Two cast halves of a motor pod close round a speed controller, and the joint needs a seal against spray and hosing. From the pod's centre, the rims are flat rings, 90 mm outside and 84.8 mm inside, that face each other 1.2 mm apart. Three M3 screws cross the joint at radius 38.5 mm, at 0, 125 and 235 degrees, in bosses 9 mm wide. On the -x side a 35 mm arm tube enters and ends at x -48; its leads pass into the cup there. Both halves run on round the tube as saddles 40 mm across, whose flat edges also face each other 1.2 mm apart. Clamp lugs begin at x -56.5, and nothing soft may lie between them. Pesticide, fertiliser and a warm casting are the surroundings; there is no pressure beyond a hose's splash. Quantity: 12,000 a year.

EPDM withstands water, weather and the warmth of the casting. A flat seal can be cut from sheet with a steel-rule die, which costs little and needs no mould.

I take 1.5 mm sheet: the 1.2 mm gap squeezes it by a fifth, enough to seal without bowing the halves between only three screws. The ring is 3.2 mm wide, from radius 41.7 to 44.9 mm, just inside the pod's edge. It widens to 10 mm discs round the screws, with 3.4 mm holes, so the screws also locate it.

Toward the arm the ring is open by 34.6 mm for tube and leads. Two strips run on beside the tube to x -54, past its end at -48, to keep water from going round that end. They stop 2.5 mm short of the lugs, which stay free to clamp.

The model, in CadQuery:

```python
"""Pod gasket. Round the cup and past the tube's end; it stops short of the clamp's lugs."""

import math
import cadquery as cq

FOLD_R = 383
ROTOR_R = 824
OUTER_D = 35
OUTER_L = 380
OUTER_FROM = 13  # along the arm, from its hinge at FOLD_R to the tube's start; the pod's centre is at ROTOR_R
POD_D = 90
POD_GASKET_T = 1.5
TUBE_END = FOLD_R + OUTER_FROM + OUTER_L - ROTOR_R
POD_SCREWS = [(38.5 * math.cos(math.radians(a)), 38.5 * math.sin(math.radians(a))) for a in (0, 125, 235)]

gasket = (
    cq.Workplane("XY")
    .circle(POD_D / 2 - 0.1)
    .extrude(POD_GASKET_T)
    .moveTo((TUBE_END - 6) / 2, 0)
    .rect(6 - TUBE_END, OUTER_D + 6)
    .extrude(POD_GASKET_T)
    .moveTo(0, 0)
    .circle(POD_D / 2 - 3.3)
    .cutBlind(POD_GASKET_T)
    .pushPoints(POD_SCREWS)
    .circle(5)
    .extrude(POD_GASKET_T)
    .pushPoints(POD_SCREWS)
    .circle(1.7)
    .cutBlind(POD_GASKET_T)
    .moveTo(-POD_D / 2, 0)
    .rect(POD_D, OUTER_D - 0.4)
    .cutBlind(POD_GASKET_T)
)

result = gasket
```
